A child of three starts a musical toy with a red knob that slides in its back. The knob sits on a bought slide switch inside the shell. Heights are from the top of the switch's frame.

Given:
1. The switch's lever is 2 mm long in the direction of travel, 1.5 mm wide and 4 mm high. It moves 2 mm.
2. The shell's outer face lies about 5 mm up, and its wall is 1.5 mm thick.
3. The shell has a slot for the knob, 6.4 mm along the travel and 4 mm wide. The shell is closed over the knob.

Wanted: easy to feel and push, about 2 N; must not come out when a child pulls with 70 N; never touches the slot's ends before the switch has changed over. 100,000 a year.

What keeps the knob in is a flange under the shell, 5.4 mm wide across a 4 mm slot. If a child pulls, it lifts about 2 mm on the lever and then bears on the wall. 70 N on two edges of 4.4 × 0.9 mm is about 9 MPa in shear, which ABS bears. Bending is harder on it: the shell is arched across the slot, so the flange bears at its outer edges, 0.9 mm out from the stem. 35 N × 0.9 mm on a section of 4.4 × 0.9² / 6 = 0.59 mm³ is about 53 MPa. ABS has a bending strength of about 65 MPa, so the flange holds a straight pull with little to spare, but not a slanting one that puts all 70 N on one edge. Before it is made, the flange must be 1.2 mm thick, for which there is room under the wall: that gives 30 MPa, or 60 MPa on one edge. The lever's grip therefore needn't hold the pull.

The stem is 3.6 mm square. With 2 mm of travel it keeps 0.4 mm free at each end of the slot, so the switch sets the stops. It is 7.6 mm high and stands about 2.5 mm out of the shell, enough for a fingertip. The top edges are rounded by 0.3 mm.

A socket 3.85 mm deep takes the lever with 0.03 mm of pinch and is simply pushed on. The knob is moulded in red ABS and parted under the flange, so the socket is a plain core.

The part in FreeCAD (millimetres):

```python
"""Switch knob. X runs along the travel; Z = 0 is the knob's underside, 0.15 mm above the top of the switch's frame."""

import math

import FreeCAD as App
import Part
from FreeCAD import Vector

DRAFT = 0.7  # degrees on the stem's sides
SLIDE_SWITCH_LEVER = 4  # how far the lever stands out
SLIDE_SWITCH_LEVER_X = 2  # lever size along the travel
SLIDE_SWITCH_LEVER_Y = 1.5  # lever size across
KNOB_W, KNOB_H, KNOB_FLANGE, KNOB_LIFT = 3.6, 7.6, (4.4, 5.4, 0.9), 0.15  # the flange keeps it in the body
KNOB_GRIP = 0.03


def centred_box(x, y, z):
    return Part.makeBox(x, y, z, Vector(-x / 2, -y / 2, 0))


def square(width, z):
    h = width / 2
    return Part.makePolygon([Vector(-h, -h, z), Vector(h, -h, z), Vector(h, h, z), Vector(-h, h, z), Vector(-h, -h, z)])


flange = centred_box(*KNOB_FLANGE)
top_w = KNOB_W - 2 * (KNOB_H - KNOB_FLANGE[2]) * math.tan(math.radians(DRAFT))
stem = Part.makeLoft([square(KNOB_W, KNOB_FLANGE[2]), square(top_w, KNOB_H)], True, True)
stem = stem.makeFillet(0.3, [e for e in stem.Edges if e.CenterOfMass.z > KNOB_H / 2])
lever = centred_box(SLIDE_SWITCH_LEVER_X - KNOB_GRIP, SLIDE_SWITCH_LEVER_Y - KNOB_GRIP, SLIDE_SWITCH_LEVER - KNOB_LIFT)
knob = flange.fuse(stem).removeSplitter().cut(lever)

result = knob
Part.show(result)
```
